- Carries one of two short beams that stand out from a vertical plate and hold the pivot of a spring-loaded balance lever.
- Datum: the plate's face, at the height of the pivot. "Out" is away from the plate; "inward" is toward the machine's middle.
- Beam: slotted profile, 40 mm high and 20 mm wide, centred on the datum height, from 12 to 200 mm out. Its outer side is free for this part up to 158 mm out, where a plate for the pivot begins, and has slots for M4 nuts at +10 and −10 mm.
- Plate: M6 threads at −30, +30 and +110 mm, 27 mm inward of the beam's outer side. Another bracket stands on the plate there, from −44 mm down.
- Load: up to about 350 N, mostly upward, at the pivot 180 mm out.
- Barn air and splashes.
- 20 needed a year.

The load bends the beam upward with 350 × 0.18 = 63 N m, and the beam itself doesn't touch the plate. A deep triangular web carries that moment to the plate. It is laser-cut from 4 mm 5052, which folds well at a 5 mm radius.

The foot folds inward to reach the M6 threads. It is about 170 mm tall, so the lowest screw sees only some 290 N of pull. The bend takes up 9 mm, and the beam starts at 12 mm, so the two don't meet.

An upward load puts the long sloping edge in compression, where a bare sheet edge could buckle. That edge is folded inward too, as a rib 20 mm wide.

The web runs 140 mm out along the beam. Four M4 screws hold the upper slot and two the lower one, near the plate. Two round windows of 24 and 25 mm are cut in the web.

The part in FreeCAD (millimetres):

```python
"""Tail gusset."""

import math
import FreeCAD as App
import Part
from FreeCAD import Vector

Z = Vector(0, 0, 1)


def polar(length, angle):
    return Vector(length * math.cos(math.radians(angle)), length * math.sin(math.radians(angle)), 0)


CLEAR = {3: 3.4, 4: 4.5, 5: 5.5, 6: 6.6, 8: 9}
BIG, SMALL = 40, 20  # slotted profiles: slot 8 and slot 5
CARRIAGE_Y = -129
PLATE_T = 6
PLATE_Y = CARRIAGE_Y - BIG / 2 - PLATE_T  # front face of the carriage plate
GUSSET_T = 4
GUSSET_R = 5
GUSSET_FLANGE = 41
GUSSET_HOLE = 31
GUSSET_SCREWS, GUSSET_HEEL, GUSSET_TOE = (892, 952, 1032), (76, -42), 140  # the screws' heights are from the floor; the gusset's other points are outward from the plate, and up from the beam's middle
GUSSET_WINDOWS = [(30, 58, 24), (76, 40, 25)]
RIB_FOOT, RIB_L, RIB_SLOPE, RIB_W = Vector(134, 26, 0), 156, 45, 20  # the folded edge that stiffens its long side
OUTRIGGER_SCREWS = [(y, SMALL / 2) for y in (-180, -215, -245, -273)] + [(y, -SMALL / 2) for y in (-180, -215)]
LEVER = Vector(-335, 922, 0)


def polygon(*corners):
    """A face through corners (x, y) or (x, y, radius)."""
    corners = list(corners)
    ends = []
    for before, corner, after in zip(corners[-1:] + corners[:-1], corners, corners[1:] + corners[:1]):
        here, radius = Vector(corner[0], corner[1], 0), corner[2] if len(corner) > 2 else 0
        if not radius:
            ends.append((here, None, here))
            continue
        back = (Vector(before[0], before[1], 0) - here).normalize()
        on = (Vector(after[0], after[1], 0) - here).normalize()
        half = back.getAngle(on) / 2
        reach = radius / math.tan(half)
        crown = here + (back + on).normalize() * (radius / math.sin(half) - radius)
        ends.append((here + back * reach, crown, here + on * reach))
    edges = []
    for (first, crown, last), following in zip(ends, ends[1:] + ends[:1]):
        if crown is not None:
            edges.append(Part.Arc(first, crown, last).toShape())
        if (following[0] - last).Length > 1e-6:
            edges.append(Part.LineSegment(last, following[0]).toShape())
    return Part.Face(Part.Wire(edges))


def xy(point):
    return point.x, point.y


def folded_edge(height, length, t, radius):
    """A bend and its square flange, along y: the outer face stands at x = 0, and the flange hangs from the plate's top at z = t."""
    bend, tip, c = radius + t, t - height, math.sqrt(0.5)
    a, b = Vector(bend, 0, 0), Vector(bend, 0, t)
    outer, outer_tip = Vector(0, 0, -radius), Vector(0, 0, tip)
    inner, inner_tip = Vector(t, 0, -radius), Vector(t, 0, tip)
    profile = Part.Wire([
        Part.LineSegment(a, b).toShape(),
        Part.Arc(b, Vector(bend - bend * c, 0, -radius + bend * c), outer).toShape(),
        Part.LineSegment(outer, outer_tip).toShape(),
        Part.LineSegment(outer_tip, inner_tip).toShape(),
        Part.LineSegment(inner_tip, inner).toShape(),
        Part.Arc(inner, Vector(bend - radius * c, 0, -radius + radius * c), a).toShape(),
    ])
    strip = Part.Face(profile).extrude(Vector(0, length, 0))
    corners = [e for e in strip.Edges if abs(e.CenterOfMass.z - tip) < 1e-4 and abs(e.Length - t) < 1e-4]
    return strip.makeFillet(3, corners)


def gusset():
    """Outward from the carriage plate, and up from the balance lever's pivot. Its foot and its long edge both fold inward."""
    t, radius, (heel, low) = GUSSET_T, GUSSET_R, GUSSET_HEEL
    bend, root = radius + t, radius + 1.5 * t

    def on_rib(along, inward):
        return RIB_FOOT + polar(along, 180 - RIB_SLOPE) + polar(inward, 270 - RIB_SLOPE)

    start, end = on_rib(0, root), on_rib(RIB_L, root)
    toe = start.y - (GUSSET_TOE - start.x) * math.tan(math.radians(RIB_SLOPE))
    plate = polygon((bend, low), (heel, low, 4), (heel, 0, 4), (GUSSET_TOE, 0, 2), (GUSSET_TOE, toe, 2), (*xy(start), 1),
                    xy(on_rib(0, bend)), xy(on_rib(RIB_L, bend)), (*xy(end), 2), (bend, end.y)).extrude(Z * t)

    flange = folded_edge(GUSSET_FLANGE, end.y - low, t, radius)
    flange.Placement = App.Placement(Vector(0, low, 0), App.Rotation())
    rib = folded_edge(RIB_W, RIB_L, t, radius)
    rib.Placement = App.Placement(on_rib(RIB_L, 0), App.Rotation(Z, 270 - RIB_SLOPE))

    holes = [Part.makeCylinder(d / 2, t + 2, Vector(x, y, -1)) for x, y, d in GUSSET_WINDOWS]
    holes += [Part.makeCylinder(CLEAR[4] / 2, t + 2, Vector(PLATE_Y - y, z, -1)) for y, z in OUTRIGGER_SCREWS]
    holes += [Part.makeCylinder(CLEAR[6] / 2, t + 2, Vector(-1, z - LEVER.y, t - GUSSET_HOLE), Vector(1, 0, 0)) for z in GUSSET_SCREWS]
    return plate.multiFuse([flange, rib]).removeSplitter().cut(holes)


result = gusset()
Part.show(result)
```
